- The part softens the end stop of a robot's turning base. A steel pin hangs from the turning frame and meets an iron ridge on the fixed base.
- Datum: the pin's pivot, with the pin hanging straight down.
- Pin: 28 mm across, ending 116 mm below the pivot with a 1.5 mm chamfer.
- Ridge: its top is 86 mm below the pivot. It is about 38 mm wide, with upper corners rounded to 12 mm.
- Frame: its flat underside is 32 mm below the pivot.
- Motion: the pin leans up to 30° either way. Only the ridge makes it lean. At half a turn the pivot stands over the ridge's middle, and a fully leaning pin must still be clear of the ridge there, so that the stop acts only beyond half a turn.
- Load: 2,450 N m at a radius of 205 mm, or 12 kN.
- Oil and dust; 1,000 a year.

A tube of 90 Shore A NBR goes over the pin, with a 28.1 mm bore. It is glued to the pin, for with 0.1 mm of play it would slide off. It is 38 mm across at the lower end, which gives about 5 mm of rubber. At 12 kN that layer only softens the contact; the steel pin carries the force.

The length of 64 mm comes from both ends. The sleeve starts just above the pin's chamfer, so it covers all that can meet the ridge. Its upper edge stays about 3 mm under the frame when the pin leans 30°.

At half a turn the sleeve rests on the ridge's rounded corner and the pin leans about 22°. At the full 30° the sleeve would clear that corner by about 12 mm, so the diameter doesn't cost any travel.

It is pressed in a two-part mould. The outside tapers by 1.2 mm over its length for release, and the upper edge has a 1 mm chamfer.

The model, in OpenSCAD:

```openscad
// Stop sleeve. The buffer of the turning base's end stop, 90 Shore A. Its lower end lies on z = 0, 114.5 mm below the pin's pivot; z points up, toward the pivot.

$fn = 96;

STOP_D = 28;
bore = STOP_D + 0.1;
outside = 38;
width = 64;
top_outside = outside - 1.2;
chamfer = 1;  // measured along both faces

top_corner = [top_outside / 2, width];
flank = [outside / 2, 0] - top_corner;

profile = [
    [bore / 2, 0],
    [outside / 2, 0],
    top_corner + chamfer * flank / norm(flank),
    top_corner - [chamfer, 0],
    [bore / 2, width]
];

rotate_extrude()
    polygon(profile);
```
